- Fixed socket on a drone's foam tail cone, which is already glued shut, for the removable left tail panel; also carries that panel's servo. 400 a year.
- Datum: servo shaft axis on the joint face; y forward along the chord, z up from it, depth into the fuselage. The foam seat is 14 mm deep; its floor has the panel root's outline grown by 3 mm, with the nose drawn another 10 mm forward.
- Panel root: 20 mm thick, from y 75 to a square end at -85.
- Two 8 mm metal tubes end 0.2 mm under the face at y 42 and -56. They take the panel's bending and are glued with 0.15 mm all round.
- Servo: 13 mm thick, y -6.5 to 22; tabs 39.5 mm overall, undersides 9 mm deep, screws at y -9.3 and 24.8. Torque 0.34 N m. It must come out through the joint face.
- The panel has a 3 mm peg, 4 mm long, at y 33, z 5.
- Latch keeper: 20 x 11 x 1 mm at y -32, 7 mm deep, 7.5 mm under the upper skin, screws 14 mm apart. The panel's hook, 1.5 mm thick, comes through the face at the same y, 3 to 7 mm under that skin, and dips 2.4 mm to pass the keeper.

The fuselage is closed when this goes on, so whatever is fitted afterwards has to be reached from the joint face. I mould a shallow ABS shell, 14 mm deep with a 1.5 mm wall, open toward the fuselage. At the nose, where the outside flares most, the wall thins to 0.9 mm.

The servo drops into a well with 0.8 mm of play at the mouth and 0.4 mm at the seat. A bracket under each tab carries it, with a screw post below, so both screws are driven from the joint face.

The tube sleeves start at 8.3 mm, which leaves the glue its 0.15 mm all round and lets the tubes settle in line before it sets. Webs above and below each sleeve tie it to the shell.

A 3.4 mm hole takes the panel's peg. It lies off the chord line, so a panel for the other side meets solid wall and can't latch. Two posts behind the face hold the keeper, with a 3 mm slot between them for the hook. The outside flares toward the fuselage, which gives the mould its draft.

CAD program (CadQuery, mm):

```python
"""Tail fairing left."""

import math
import cadquery as cq

TAIL = (0, 75, -152, 0, 0, 19, 0)
TRAILING_EDGE, CAMBER_AT = 3, 0.42
WALL = 1.5
BOSS_H = 5.5
HOOK_ARM = (-7, -5.5)
HOOK_BARB = 2.4
KEEPER_Z = -7.5
KEEPER_SCREW = 7
KEEPER_SILL = -10.4
PILOT = 1.7
TAIL_CAP_END = -85
TAIL_FAIRING_X = -14
TAIL_HOOK = (-32, -1)
TAIL_RODS = [(42, -36, 90), (-56, -22, 270)]
JOINER_D = 8
JOINER_GLUE = 0.15
TAIL_KEY = (33, 5)
TAIL_KEY_D = 3
SERVO_Y = (-6.5, 22)
SERVO_T = 13
SERVO_TAB = (-7, -5)
SERVO_HOLES = (-9.3, 24.8)
SERVO_TAB_L = 5.5
TAIL_SERVO_X = -2
DRAFT, LEAST_DRAFT = 1, 0.6


def rect(x, y, width, height):
    """A rectangle across the part at x, its middle at y."""
    return cq.Workplane("YZ", origin=(x, y, 0)).rect(width, height)


def pin(d, start, end, draft=0):
    """A round from start to end that narrows by draft."""
    start = cq.Vector(*start)
    way = cq.Vector(*end) - start
    if draft:
        return cq.Solid.makeCone(d / 2, d / 2 - way.Length * math.tan(math.radians(draft)), way.Length, start, way)
    return cq.Solid.makeCylinder(d / 2, way.Length, start, way)


def tapered(*sketches):
    return cq.Workplane(obj=cq.Solid.makeLoft([s.val() for s in sketches], True))


def cored(d, narrow, wide):
    """A moulded hole that widens toward the half that forms it."""
    return pin(d, narrow, wide, -LEAST_DRAFT)


def foil_point(row, t):
    """y and z on an aerofoil: t runs from 1 at the upper trailing edge through 0 at the nose to -1 at the lower."""
    _, nose, tail, nose_z, tail_z, thick, camber = row
    s = 1 - math.cos(t * math.pi / 2)
    arch = 1 - ((s - CAMBER_AT) / (CAMBER_AT if s < CAMBER_AT else 1 - CAMBER_AT)) ** 2
    half = 5 * thick * (0.2969 * s ** 0.5 - 0.126 * s - 0.3516 * s ** 2 + 0.2843 * s ** 3 - 0.1036 * s ** 4) + TRAILING_EDGE / 2 * s  # NACA four-digit form
    return nose + s * (tail - nose), nose_z + s * (tail_z - nose_z) + camber * (nose - tail) * arch + math.copysign(half, t)


def foil_t(row, y):
    return math.acos(1 - (y - row[1]) / (row[2] - row[1])) * 2 / math.pi


def foil(row, x, grow, end, nose=0):
    """An aerofoil sketch at x: grown all round, cut off square at y = end, its nose drawn forward."""
    last, points = foil_t(row, end), []
    for k in range(25):
        u = 1 - k / 12
        t = last * u * (0.55 + 0.45 * abs(u))
        here, ahead, behind = (foil_point(row, t + d) for d in (0, -1e-4, 1e-4))
        along_y, along_z = ahead[0] - behind[0], ahead[1] - behind[1]
        length = math.hypot(along_y, along_z)
        y = here[0] - along_z / length * grow + nose * (1 - abs(t) / last) ** 3
        z = here[1] + along_y / length * grow
        points.append((end if k in (0, 24) else y, z))
    return cq.Workplane("YZ", origin=(x, 0, 0)).spline(points, parameters=list(range(25))).close()


def tail_fairing_body(wall=0.0, past=0.0):
    return tapered(*(
        foil(TAIL, x, grow - wall, TAIL_CAP_END - grow + wall, nose)
        for x, grow, nose in ((-wall, 0.6, 0), (-9, 2.6, 10), (TAIL_FAIRING_X - past, 2.8, 10))
    ))


SERVO_OFFSET, SERVO_OVER_TABS, TAIL_SERVO_SEAT = sum(SERVO_Y) / 2, SERVO_Y[1] - SERVO_Y[0] + 2 * SERVO_TAB_L, TAIL_SERVO_X + SERVO_TAB[0]

fairing = tail_fairing_body().cut(tail_fairing_body(WALL, 1))

for y, *_ in TAIL_RODS:
    web = tapered(rect(-1, y, 1.3, 30), rect(TAIL_FAIRING_X + 1.5, y, 1, 30)).intersect(tail_fairing_body(WALL / 2))  # web that stays the boss
    fairing = (
        fairing
        .union(pin(JOINER_D + 3.6, (-1, y, 0), (TAIL_FAIRING_X + 1, y, 0), DRAFT))
        .union(web)
        .cut(cored(JOINER_D + 2 * JOINER_GLUE, (1, y, 0), (TAIL_FAIRING_X, y, 0)))
    )

for y, end, side in zip(SERVO_HOLES, SERVO_Y, (-1, 1)):  # a bracket under each of the servo's tabs
    bracket = tapered(*(
        rect(x, end + side * (inner + outer) / 2, outer - inner, wide)
        for x, inner, outer, wide in (
            (-1, 0.2, SERVO_TAB_L + 2.1, SERVO_T - 0.6),
            (TAIL_SERVO_SEAT - WALL, 0.3, SERVO_TAB_L + 1.9, SERVO_T - 1),
        )
    ))
    fairing = fairing.union(bracket).union(pin(4.8, (TAIL_SERVO_SEAT, y, 0), (TAIL_FAIRING_X + 0.5, y, 0), DRAFT))

# A tail servo drops in through the joint face and is screwed on from there: the room for its tabs and its screws.
fairing = fairing.cut(tapered(*(
    rect(x, SERVO_OFFSET, SERVO_OVER_TABS + play, SERVO_T + play)
    for x, play in ((1, 0.8), (TAIL_SERVO_SEAT, 0.4))
)))
for y in SERVO_HOLES:
    fairing = fairing.cut(pin(PILOT + 0.1, (TAIL_SERVO_SEAT + 1, y, 0), (TAIL_FAIRING_X + 0.4, y, 0), LEAST_DRAFT))

fairing = fairing.cut(pin(TAIL_KEY_D + 0.4, (1, *TAIL_KEY), (-WALL - 0.1, *TAIL_KEY)))

# keeper seat, placed from the upper skin at the hook
hook_y, hook_z = foil_point(TAIL, foil_t(TAIL, TAIL_HOOK[0]))
for y in (hook_y + KEEPER_SCREW, hook_y - KEEPER_SCREW):
    z = hook_z + KEEPER_Z
    fairing = (
        fairing
        .union(pin(5, (0.1 - WALL, y, z), (-WALL - BOSS_H, y, z), DRAFT))
        .cut(cored(PILOT - 0.05, (-0.9, y, z), (-WALL - 1 - BOSS_H, y, z)))
    )
keeper_top = HOOK_ARM[1] + HOOK_BARB + 0.7
fairing = fairing.cut(
    cq.Workplane("XY", origin=(-WALL - 0.1, hook_y, hook_z + KEEPER_SILL))
    .box(WALL + 1.1, 3, keeper_top - KEEPER_SILL, centered=(False, True, False))
)

result = fairing.mirror("YZ")
```
